Service openings in the roof of a drone's electrical hub need covers. Each opening is 44 × 64 mm, in a flat 4 mm aluminium plate, above power terminals that a technician checks with a probe. From the opening's centre, the roof is free for 90 mm toward the hub's middle and 70 mm outward, measured along the 44 mm side. The plate may be drilled or tapped beside the opening.

The cover must keep rain and rinsing water from falling straight in. The hub is vented elsewhere, so it needn't be airtight. It sits in sun and rotor wash, and must not come loose or snag a strap. It comes off from above with a hand tool. There are four on each drone, 96 a year.

At 96 a year a mould isn't worth making, so the cover is sintered from nylon powder and painted against the sun.

It is a shallow cap, 66 × 96 mm at its foot and 14 mm high. It overlaps the opening by 11 mm on the long sides and 16 mm at the ends, so water has to creep under it to get in. The sides lean in by 6 degrees and leave no overhang for a strap to catch under.

The underside is hollowed to a 2.5 mm top. The sides are 4 mm thick at the foot. The ends stay solid, and each takes one M4 screw, 41 mm from the centre, into the tapped roof. The heads sit in 8 mm wells on 3 mm of nylon, well below the top. Wells and hollow need no special tooling in a powder bed.

CAD program (OpenSCAD, mm):

```openscad
// Hatch.

$fn = 96;
eps = 0.01;

EAR_T = 3;  // under the screws of a case
CLEAR_M4 = 4.5;
HATCH = [66, 96, 14];
HATCH_CUT = [44, 64];
HATCH_SCREW_Y = 41;
HATCH_EARS = [for (s = [1, -1]) [0, s * HATCH_SCREW_Y]];
TAPER = 6;

// Round holes that go down from z.
module bores(z, points, d, depth) {
    for (p = points)
        translate([p[0], p[1], z - depth])
            cylinder(d = d, h = depth + eps);
}

module rectangle_rounded(x, y, radius) {
    offset(r = radius)
        square([x - 2 * radius, y - 2 * radius], center = true);
}

// A rounded block whose sides lean inwards.
module tapered_block(size, radius, taper) {
    hull()
        for (x = [-1, 1], y = [-1, 1])
            translate([x * (size[0] / 2 - radius), y * (size[1] / 2 - radius), 0])
                cylinder(r1 = radius, r2 = radius - size[2] * tan(taper), h = size[2]);
}

// A raised case, held from above by two sunk screws.
module roof_pad(size, radius) {
    difference() {
        tapered_block(size, radius, TAPER);
        bores(size[2], HATCH_EARS, 8, size[2] - EAR_T);
        bores(EAR_T, HATCH_EARS, CLEAR_M4, EAR_T + eps);
    }
}

difference() {
    roof_pad(HATCH, 6);
    translate([0, 0, -eps])
        linear_extrude(HATCH[2] - 2.5 + eps)
            rectangle_rounded(HATCH[0] - 8, HATCH_CUT[1] + 4, 4);
}
```
